This is the lower part of a three-phase line reactor's core. The reactor sits between a 600 V winding and a transistor bridge that switches at 5 kHz. It carries 64 A a phase and must have at least 1.5 mH.

The three coils exist: 28 turns each, at 110 mm pitch, with an opening of 62 x 122 mm. They are lowered on from above. Measured from the core's underside, they reach from 72 to 202 mm. A separate upper yoke, 280 x 120 mm, has its underside at 214 mm. Insulating spacers will fill whatever air gap you leave below it. Two clamps grip the core's foot front and back, 120 mm apart, over the lowest 60 mm.

The finished reactor is varnished and cooled by air. We need 200 a year.

The inductance sets the gap. Limbs of 60 x 120 mm pass the coils with 1 mm a side. With 4 mm of air above each, a phase has 4π × 10⁻⁷ × 28² × 0.0072 / 0.004 = 1.77 mH. At the 90 A peak the gap's field is 4π × 10⁻⁷ × 28 × 90 / 0.004 = 0.79 T, which leaves room for the ripple before the steel saturates. The limbs therefore end at 210 mm.

The limbs are one with the lower yoke, as an E. There are no joints at the foot, and the only gaps are the three on top, where spacers hold them. The yoke is 60 mm high, like the limbs' width, so the flux keeps its section and the clamps grip its full height.

Ripple at 5 kHz calls for thin sheet, so I take NO20, 0.2 mm thick. A 120 mm stack is about 600 sheets, or 120,000 a year, which pays for a stamping die.

CAD program (OpenSCAD, mm):

```openscad
// Reactor core.

$fn = 96;

// 28 turns, 1.7 mH, 64 A
limbs = 3;
limb = 60;
stack = 120;
window_w = 50;
window_h = 150;

core_width = limbs * (limb + window_w) - window_w;

function row(count, pitch, middle = 0) =
    [for (k = [0 : count - 1]) middle + (k - (count - 1) / 2) * pitch];

limb_xs = row(limbs, limb + window_w);

// centred in x and y, standing on z = 0
module block(x, y, z) {
    translate([-x / 2, -y / 2, 0])
        cube([x, y, z]);
}

union() {
    block(core_width, stack, limb);
    for (x = limb_xs)
        translate([x, 0, 0])
            block(limb, stack, limb + window_h);
}
```
